When the rod of a 12 mm air cylinder reaches full extension, something soft has to stop the piston against the end cover. Design that stop.

- It sits on the rod, in a neck 4.8 mm in diameter and 1.8 mm long, directly against the piston's front face. The rod beyond the neck is 5.97 mm, and the stop must pass over it.
- The cover's flat face has a central hole with a 7 mm mouth.
- Air enters through the 12 mm bore's wall between 0.5 and 1.5 mm from the cover's face. It needs at least 0.5 mm of free space round the stop.
- Return air must be able to act on the piston while the stop rests on the cover.
- Each blow is up to 0.06 J, with 1 MPa behind the piston. The stop may give 1 mm at most.
- Greased air, 0 to 50 °C; 20,000 a year.

A plain ring fills the neck: 4.8 mm inside and 1.8 mm thick. Urethane of 90 Shore A stretches over the 5.97 mm rod and snaps back, so no fastener is needed. At 10.5 mm outside it leaves 0.75 mm all round for the air.

A flat face would seal on the cover. With the edge rounded to 0.3 mm it touches out to 9.9 mm, and return air would first act on only the 36 mm² outside that. Two crossing channels, 2 mm wide and 0.3 mm deep, let air in to the centre and raise the area to about 58 mm² before the ring lifts.

The ring is injection moulded round a core pin, and the channels face the mould's opening direction. Whether it stays within 1 mm of give under the full blow must be tested.

The model, in build123d:

```python
"""Rod cushion. Vents across its striking face let the air onto the piston while it is seated on the cover."""

from build123d import *

BORE = 12
LEAD_IN = 0.3
NECK_D = 4.8
CUSHION_T = 1.8
ROD_CUSHION_D = 10.5
VENT_W, VENT_DEPTH = 2, 0.3
UP = (Align.CENTER, Align.CENTER, Align.MIN)

with BuildPart() as cushion:
    Cylinder(ROD_CUSHION_D / 2, CUSHION_T, align=UP)
    fillet(edges().sort_by(Axis.Z)[-1], LEAD_IN)
    Hole(NECK_D / 2)
    with BuildSketch(Plane.XY.offset(CUSHION_T)):
        Rectangle(BORE, VENT_W)
        Rectangle(VENT_W, BORE)
    extrude(amount=-VENT_DEPTH, mode=Mode.SUBTRACT)

result = cushion.part
```
